Outboard of the reducer discs in a robot vacuum's driving wheel, a standing part must join the free ends of four steel sleeves, hold the input shaft's end bearing and carry the wheel's outer bearing. Taking the outer disc's face as zero and measuring outward, the sleeves (4 mm outside, 2.4 mm bore, on a 13 mm radius at 45° to the axes, with room for 2.2 mm screws) end at 1.0 mm, the shaft bearing of 3 x 7 x 3 mm lies at 0.4 to 3.4 mm, and the wheel bearing of 10 x 15 x 4 mm at 4.1 to 8.1 mm, followed by a 0.8 mm round-wire snap ring. Wheel torque peaks at 0.4 N m; if the whole 23 N machine skids sideways on one 66 mm tyre, this bearing gets up to 39 N, and 17 N along the axle. The yearly number is 120,000.

Stiffness and true seats matter more here than strength. The 39 N acts 3.7 mm from the plate and bends the stub with 144 N mm, which gives about 1 MPa. Glass-filled nylon, injection moulded, is ample and puts all seats into one piece.

A plate 2 mm thick and 35 mm across spans the four sleeves. Their ends sink 0.6 mm into it, so the plate ties them sideways while the screws clamp it. This keeps the sleeves from bending outward as single cantilevers.

The stub measures 10.04 mm for a press fit, with a shoulder that stops the wheel bearing's inner ring. A round groove behind it takes the snap ring, which holds the bearing against the 17 N. The shaft bearing sits inside the stub's root in a 6.96 mm seat. Beyond it the stub is bored to about 5.6 mm, which keeps the wall near 2 mm and free of sink marks.

The model, in build123d:

```python
"""Carrier cap. Its z runs outward from the plate's inner face, which lies 0.4 mm outboard of the outer disc's face.

The constants that end in _X are places along the axle, from the robot's middle; the disc's face lies at 87.5 there.
"""

import math
from build123d import *

WALL = 2
PRESS = 0.04
SMALL_CLEAR = 2.4
CARRIER_PINS, CARRIER_PIN_R, CARRIER_PIN_D, CARRIER_PIN_X, CARRIER_PIN_L = 4, 13, 4, 78.5, 10
CAP_X = 87.9
OUTER_BEARING_X = 91.6
OUTER_BEARING = (10, 15, 4)
SHAFT_BEARING = (3, 7, 3)
SNAP_WIRE = 0.8
SNAP_RING_X = OUTER_BEARING_X + OUTER_BEARING[2] + SNAP_WIRE / 2


def polar(r, degrees):
    return r * math.cos(math.radians(degrees)), r * math.sin(math.radians(degrees))


def lean(height, draft=1):
    return height * math.tan(math.radians(draft))


def poly(points, grow=0):
    """A face through corners (x, y) or (x, y, radius), grown all round."""
    if sum(a[0] * b[1] - a[1] * b[0] for a, b in zip(points, [*points[1:], points[0]])) < 0:
        points = points[::-1]
    corners, runs = [Vector(p[0], p[1]) for p in points], []
    for k, corner in enumerate(corners):
        come, go = (corner - corners[k - 1]).normalized(), (corners[(k + 1) % len(corners)] - corner).normalized()
        turn = math.atan2(come.cross(go).Z, come.dot(go))
        out = Vector(come.Y + go.Y, -come.X - go.X).normalized()
        corner = corner + out * (grow / math.cos(turn / 2))
        r = points[k][2] if len(points[k]) > 2 else 0
        r = r and max(r + (grow if turn > 0 else -grow), 0.2)
        back, bulge = r * abs(math.tan(turn / 2)), math.copysign(r / math.cos(turn / 2) - r, turn)
        runs.append((corner - come * back, corner - out * bulge, corner + go * back) if r else (corner,))
    edges = []
    for run, following in zip(runs, [*runs[1:], runs[0]]):
        edges += [Edge.make_three_point_arc(*run)] if len(run) > 1 else []
        edges += [Edge.make_line(run[-1], following[0])] if (run[-1] - following[0]).length > 1e-6 else []
    return Face(Wire(edges))


def boss(points, d, z0, z1, draft=0, on=Plane.XY, mode=Mode.ADD):
    """Round posts from z0 to z1, of diameter d at z1 and wider at z0 by the draft."""
    height, root = abs(z1 - z0), d / 2 + lean(abs(z1 - z0), draft)
    with Locations(*[on.location * Location((x, y, z0), (0 if z1 > z0 else 180, 0, 0)) for x, y in points]):
        if draft:
            Cone(root, d / 2, height, align=(Align.CENTER, Align.CENTER, Align.MIN), mode=mode)
        else:
            Cylinder(root, height, align=(Align.CENTER, Align.CENTER, Align.MIN), mode=mode)


def bore(points, d, z0, z1, draft=0, on=Plane.XY):
    boss(points, d, z0, z1, draft, on, Mode.SUBTRACT)


def turned(profile, at=(0, 0), mode=Mode.ADD):
    """Revolves a profile of (radius, z) about the upright through a point."""
    revolve(Pos(*at) * (Plane.XZ * poly(profile)), Axis((*at, 0), (0, 0, 1)), mode=mode)


def seat(d, mouth, floor, at=(0, 0)):
    """A bore with a lead-in at its mouth."""
    step = math.copysign(0.3, floor - mouth)
    turned([(0, mouth), (d / 2 + 0.3, mouth), (d / 2, mouth + step), (d / 2, floor), (0, floor)], at, Mode.SUBTRACT)


MIDDLE = [(0, 0)]
CARRIER_PIN_PLACES = [polar(CARRIER_PIN_R, 45 + k * 360 / CARRIER_PINS) for k in range(CARRIER_PINS)]

shoulder, stub, groove = OUTER_BEARING_X - CAP_X, (OUTER_BEARING[0] + PRESS) / 2, SNAP_RING_X - CAP_X
end = groove + 1.6
with BuildPart() as cap:
    turned([(0, 0), (CARRIER_PIN_R + 4.5, 0), (CARRIER_PIN_R + 4.5, WALL), (stub + 0.7, WALL), (stub + 0.7, shoulder), (stub, shoulder), (stub, end - 0.6), (stub - 0.5, end), (0, end)])
    with Locations((0, 0, groove)):  # for a snap ring DIN 7993 A10
        Torus(OUTER_BEARING[0] / 2 + 0.1, SNAP_WIRE / 2 + 0.1, mode=Mode.SUBTRACT)
    bore(CARRIER_PIN_PLACES, CARRIER_PIN_D + 0.04, 0, CARRIER_PIN_X + CARRIER_PIN_L - CAP_X)
    bore(CARRIER_PIN_PLACES, SMALL_CLEAR, 0, WALL)
    seat(SHAFT_BEARING[1] - PRESS, 0, SHAFT_BEARING[2])
    bore(MIDDLE, 5.6, SHAFT_BEARING[2], end - 1.8, 1)

result = cap.part
```
